A hybrid stepper's rotor has four toothed iron cores, each 11 mm long and built from thin sheets. This is the repeated sheet, 21 to a core; the last sheet of each core has holes where this one has pegs, so that none stand out of its end.

- Stator bore 35 mm, radial air gap 0.07 mm. The stator's teeth are 0.85 mm wide at the tip, at a pitch of 7.2 degrees.
- The shaft's seat is 12.04 mm over its knurl; the sheets are pressed on it.
- Each core must be one solid piece before it goes on the shaft, without varnish. Its teeth must line up whichever way round a sheet is seated.
- The first two sheets on the shaft lie over an undercut and get no grip there.
- The whole rotor gives 3 N m and turns at up to 2000 rpm, with flux that changes at up to 1.7 kHz.
- The rim is ground after assembly.
- 1,680,000 sheets a year.

At this number only a progressive die makes sense, and it can lock the sheets together as it blanks them. The sheet is M400-50A, 0.5 mm thick, 22 layers to a core.

Five half-sheared pegs, 2.02 mm across and 0.25 mm high, press into the 2.00 mm pits of the next sheet. They also hold the two sheets that the shaft doesn't grip. With 50 teeth, five pegs stand exactly ten teeth apart, so any of the five positions lines the teeth up. At a radius of 11 mm they lie about midway between bore and tooth roots.

The 12.00 mm bore gives 0.04 mm of press on the shaft. The outside is drawn as ground, 34.86 mm; the die must blank it at 35.06 mm, to leave 0.1 mm a side for grinding. Tooth gaps are 1 mm deep, 1.35 mm wide at the mouth and 0.8 mm at the floor, so the teeth are about 0.84 mm wide at the tip, like the stator's, and thicker at the root.

CAD program (CadQuery, mm):

```python
"""Rotor lamination."""

import math
import cadquery as cq

SHEET = 0.5
BORE = 35
GAP_MOUTH, GAP_FLOOR = 1.35, 0.8  # leaves trapezoidal teeth, 0.85 wide at their tips
GRIND_STOCK = 0.1  # a side, on the tooth tips
PEG_D, PEG_H = 2, 0.25  # half-sheared pegs; the die presses each sheet's pegs into the pits of the next
PEG_GRIP = 0.02  # a peg is so much thicker than its pit
AIR_GAP = 0.07
ROTOR_D = BORE - 2 * AIR_GAP
ROTOR_TEETH = 50
ROTOR_GAP_DEPTH = 1
ROTOR_PEG_R, ROTOR_PEG_COUNT = 11, 5  # ten teeth from peg to peg, so the teeth line up however a sheet is seated
CORE_BORE = 12


def tooth_gap(tips, depth):
    """The gap between two teeth on +x, from the circle of their tips outward or inward, and through the grinding stock."""
    start = tips - math.copysign(GRIND_STOCK, depth)
    mouth = (GAP_MOUTH + (GAP_MOUTH - GAP_FLOOR) * GRIND_STOCK / abs(depth)) / 2
    return [(start, -mouth), (tips + depth, -GAP_FLOOR / 2), (tips + depth, GAP_FLOOR / 2), (start, mouth)]


gap = cq.Workplane("XY").polyline(tooth_gap(ROTOR_D / 2, -ROTOR_GAP_DEPTH)).close().extrude(SHEET).val()
gaps = cq.Workplane("XY").polarArray(0, 0, 360, ROTOR_TEETH).eachpoint(lambda loc: gap.moved(loc))

sheet = (
    cq.Workplane("XY")
    .circle(ROTOR_D / 2)
    .circle(CORE_BORE / 2)
    .extrude(SHEET)
    .cut(gaps)
)

result = (
    sheet
    .polarArray(ROTOR_PEG_R, 0, 360, ROTOR_PEG_COUNT)
    .circle((PEG_D + PEG_GRIP) / 2)
    .extrude(SHEET + PEG_H)
    .polarArray(ROTOR_PEG_R, 0, 360, ROTOR_PEG_COUNT)
    .circle(PEG_D / 2)
    .cutBlind(PEG_H)
)
```
